The centre wing of a small VTOL drone has a channel, open below, in which a 20 mm spar tube is bonded. This part closes the channel.

- Datum: x forward, y left from the centre plane, z up.
- The channel is 21.2 mm wide and runs from y = -238 to 238. Its centreline and the lower skin there pass through:

| y | x | z of skin |
|---|---|---|
| 0 | -86 | 48.8 |
| ±112 | -80.5 | 41.7 |
| ±238 | -58 | 12.4 |

- Between skin line and tube there is about 3.5 mm in the middle and 1.5 mm at the ends.
- The underside must continue the wing's skin without a step that can be felt.
- Air load at 20 m/s: about 2.5 N over the whole area. The spar carries the bending.
- Outdoors, -5 to 50 °C, light rain. It is never removed.
- 100 a year.

The cover has to follow a skin that curves along the span and across it, at 100 a year. Sintered PA12 gives that shape without a mould and matches the nylon wing round it in expansion.

The section is a shallow U. Its floor is 1 mm thick, because only 1.5 mm is free under the tube at the ends. Flanges 4 mm high and 1 mm thick stiffen the long strip and give the glue a wall to hold; a flat strip would have only its 1 mm edges to bond. The flanges rise beside the round underside of the tube, where there is room.

The cover is 21.0 mm wide, which leaves 0.1 mm for glue on each side. Its underside is drawn 0.1 mm inside the skin line at each section. Sections at the centre, round each bend and at the ends carry the wing's own lower line from one end to the other.

Between sections the cover runs straight. Beside the bends at y = ±112 the skin arches 0.16 mm over 16 mm, so with sections that far apart the cover would stand about 0.06 mm proud near y = ±104 and ±120. A section at each of these four places brings them to 8 mm apart, and the arch between them to 0.04 mm. The most that is left is 0.09 mm, between the sections 20 mm apart near the centre, and this too is within the 0.1 mm.

The channel has no ledge to set the cover's depth. Tape across it holds it level with the skin while the glue sets.

The part in build123d (millimetres):

```python
"""Spar cover. Closes the centre spar's channel, flush with the lower skin."""

from math import hypot
from build123d import *

SKIN = 1.0
GLUE_GAP = 0.1
WING_ROWS = [(0, -24, -224, 57), (112, -22, -217, 49), (828, 82, -31, -124), (900, 62, -44, -97)]
WING_BLENDS = (40, 16, 22)
WING_FOIL = (0.13, 0.04, 0.02)  # thickness, camber and trailing edge drop, as shares of the chord
TRAILING_EDGE = 1.0
ROOT_Y = 238
TIP_Y = 770
SPAR_SHARE = 0.3
BRACE_CROWN_Z = 62.5
BRACE_SHORT = 3.5
CHANNEL_R = 10.6
SPAR_COVER_H = 4


def flipped(v, side):
    v = Vector(v)
    return Vector(v.X, side * v.Y, v.Z)


def blended(rows, s, blends):
    """The row at s, on straight lines with rounded corners."""
    out = []
    for column in range(1, len(rows[0])):
        value, last = rows[0][column], 0
        for a, b, w in zip(rows, rows[1:], blends):
            slope, d = (b[column] - a[column]) / (b[0] - a[0]), abs(s) - a[0]
            ramp = d if d >= w else (d * d + w * w) / (2 * w) if a[0] == 0 else max(d + w, 0) ** 2 / (4 * w)
            value, last = value + (slope - last) * ramp, slope
        out.append(value)
    return out


def foil_height(u, chord, foil, side, wall=0):
    """A NACA four-digit section at share u: its upper (1), mean (0) or lower (-1) line, or the line a wall inside it."""
    thick, camber, drop = foil
    half = 5 * thick * chord * (0.2969 * u**0.5 - 0.126 * u - 0.3516 * u**2 + 0.2843 * u**3 - 0.1036 * u**4) + TRAILING_EDGE / 2 * u
    mean = chord * (camber * ((0.8 * u - u * u) / 0.16 if u < 0.4 else (0.2 + 0.8 * u - u * u) / 0.36) - drop * u)
    height = mean + side * half
    if wall:
        height -= side * wall * hypot(1, (foil_height(u + 0.001, chord, foil, side) - height) / (0.001 * chord))
    return height


def wing_point(share, y, side=0):
    lead, trail, z = blended(WING_ROWS, y, WING_BLENDS)
    return Vector(lead - share * (lead - trail), y, z + foil_height(share, lead - trail, WING_FOIL, side))


def wing_z(x, y, side=0):
    lead, trail, _ = blended(WING_ROWS, y, WING_BLENDS)
    return wing_point((lead - x) / (lead - trail), y, side).Z


SPAR_ENDS = [wing_point(SPAR_SHARE, y) for y in (ROOT_Y, TIP_Y)]
SPAR_WAY = (SPAR_ENDS[1] - SPAR_ENDS[0]).normalized()


def brace_corners():
    """The centre spar follows the wing's arch in one plane, with three bends; its legs lie in line with the panels' spars."""
    end, knee = (SPAR_ENDS[0] - SPAR_WAY * back for back in (BRACE_SHORT, (ROOT_Y - WING_ROWS[1][0]) / SPAR_WAY.Y))
    crown = knee + SPAR_WAY * (BRACE_CROWN_Z - knee.Z) / SPAR_WAY.Z
    return [flipped(end, -1), flipped(knee, -1), Vector(crown.X, 0, crown.Z), knee, end]


def brace_point(y):
    crown, knee, end = brace_corners()[2:]
    a, b = (crown, knee) if abs(y) < knee.Y else (knee, end)
    return flipped(a + (b - a) * (abs(y) - a.Y) / (b.Y - a.Y), 1 if y >= 0 else -1)


knee, half, sections = WING_ROWS[1][0], CHANNEL_R - GLUE_GAP, []
# Round the bends they are half a blend apart: between them the skin arches less than GLUE_GAP
stations = (0, WING_BLENDS[0] / 2, WING_BLENDS[0], knee - WING_BLENDS[1], knee - WING_BLENDS[1] / 2, knee,
            knee + WING_BLENDS[1] / 2, knee + WING_BLENDS[1], (knee + ROOT_Y) / 2, ROOT_Y)
corners = [(-half, 0), (half, 0), (half, SPAR_COVER_H), (half - SKIN, SPAR_COVER_H), (half - SKIN, SKIN), (SKIN - half, SKIN), (SKIN - half, SPAR_COVER_H), (-half, SPAR_COVER_H)]
for y in sorted({side * y for y in stations for side in (1, -1)}):
    x = brace_point(y).X
    sections.append(Face(Wire.make_polygon([(x + u, y, wing_z(x + u, y, -1) + GLUE_GAP + v) for u, v in corners])))
with BuildPart() as cover:
    loft(sections, ruled=True)

result = cover.part
```
